- Covers the teeth of a slowly turning worm wheel, and carries a vernier block.
- Datum: top of the bearing housing's flange, z = 0, on the wheel's axis; angles from +x.
- Housing: 203 mm rim below z 0, 183 mm wall above it; four M3 threads on 192 mm, the first at −24°.
- Wheel: 208 mm across, from z 5 to 19. A dial of the same diameter turns above z 26.5. A fixed bracket lies below z −11.5.
- Worm and worm block fill the sector from −103° to −50.5° outside radius 104.7, their swing for removal included. The worm alone reaches in to radius 99.7; it stands free from x −23.5 to the block's end at x 29.
- The vernier block seats on an outside radius of 109.5 mm at 0°, with two M4 screws 24 mm apart at z −2.5.
- Air, 150 °C in a bake; no load but a knock.
- 60 a year.

The ring hangs from the housing by an inward lip, 3 mm thick, which lies between housing and wheel and leaves 2 mm to the teeth's underside. Four countersunk M3 screws hold it.

Above the lip the wall is only 2 mm thick and stands 3.5 mm off the wheel. It ends 1 mm lower than the dial's underside. Below the lip the ring fills the room out to the housing's rim, 7.9 mm thick, and that gives the vernier's M4 screws a proper thread.

A gap from −103.5° to −49° lets the worm reach the wheel and the block swing away. Left of the block it leaves the worm and its mesh bare, and a fingertip can be drawn in. So a hood over the full 52.5 mm that the worm stands out is asked of the worm block's designer. It is fixed to the block and swings along; its end wall stands just outside the ring, which needs no wider gap for it. The hood can't have a floor, since the worm swings out only 0.85 mm above a pump port's flange. A fixed plate under the same 52.5 mm, with its top at z −4 and cut out round that flange, is therefore asked of the bracket's designer. Hood and plate together must leave no opening over 4 mm, and the drive must not run without them.

Over the bracket the ring keeps its full height. A notch there would clear nothing, since the bracket lies 3.5 mm below the ring, and one 15 mm high would bare the lowest 2 mm of the teeth to a finger.

It is turned from 6061 tube and anodised. A ring with a gap springs open, so all holes are drilled while it is closed; the gap is milled last.

The model, in CadQuery:

```python
"""Guard ring. A wall round the wheel's teeth that hangs on the bearing housing by its lip, cut away for the worm and its block.

The ring's underside lies on z = 0 here, 8 mm below the brief's datum. Names in _H are heights above the platform's lower face,
where the brief's datum stands at 29.
"""

from math import cos, radians, sin
import cadquery as cq

GUARD_SCREW_D = 3  # thread diameter
VERNIER_SCREW_D = 4
CLEAR = {2: 2.4, 2.5: 2.9, 3: 3.4, 4: 4.5, 8: 8.4}
SUNK_HEAD = 2.24  # ISO 10642, times the thread diameter
EDGE = 0.5  # chamfer of edges and lead-ins
FREE_PLAY = 0.2  # where countersunk screws centre a ring
BASE_D = 203
RETAINER_FLANGE_H = 29
RETAINER_CIRCLE = 192
GUARD_D, GUARD_WALL, GUARD_H, GUARD_TOP_H = 219, 2, 21, 54.5
GUARD_LIP_T, GUARD_LIP_BORE = 3, 184
GUARD_SCREWS, GUARD_SCREW_ANGLE = 4, -24
GUARD_GAP_FROM, GUARD_GAP_TO = -103.5, -49
VERNIER_SCREW_Y = 12
VERNIER_SCREW_H = 26.5


def polar(radius, angle):
    return radius * cos(radians(angle)), radius * sin(radians(angle))


def sector(radius, start, end, height):
    return cq.Workplane("XY").polyline([(0, 0), polar(radius, start), polar(radius, end)]).close().extrude(height)


rim, wall, foot = GUARD_D / 2, GUARD_D / 2 - GUARD_WALL, (BASE_D + FREE_PLAY) / 2
lip, top = RETAINER_FLANGE_H - GUARD_H, GUARD_TOP_H - GUARD_H

guard = (
    cq.Workplane("XZ")
    .polyline([(foot + EDGE, 0), (rim - EDGE, 0), (rim, EDGE), (rim, top - EDGE), (rim - EDGE, top), (wall, top),
               (wall, lip + GUARD_LIP_T), (GUARD_LIP_BORE / 2, lip + GUARD_LIP_T), (GUARD_LIP_BORE / 2, lip),
               (foot, lip), (foot, EDGE)])
    .close()
    .revolve(360, (0, 0, 0), (0, 1, 0))
    .cut(sector(GUARD_D, GUARD_GAP_FROM, GUARD_GAP_TO, top))
)

guard = (
    guard.copyWorkplane(cq.Workplane("XY", origin=(0, 0, lip + GUARD_LIP_T)))
    .polarArray(RETAINER_CIRCLE / 2, GUARD_SCREW_ANGLE, 360, GUARD_SCREWS)
    .cskHole(CLEAR[GUARD_SCREW_D], SUNK_HEAD * GUARD_SCREW_D, 90)
)

# tapped, vernier block
vernier_holes = (
    cq.Workplane("YZ", origin=(rim, 0, VERNIER_SCREW_H - GUARD_H))
    .pushPoints([(-VERNIER_SCREW_Y, 0), (VERNIER_SCREW_Y, 0)])
    .circle(VERNIER_SCREW_D / 2)
    .extrude(-rim / 2)
)

result = guard.cut(vernier_holes)
```
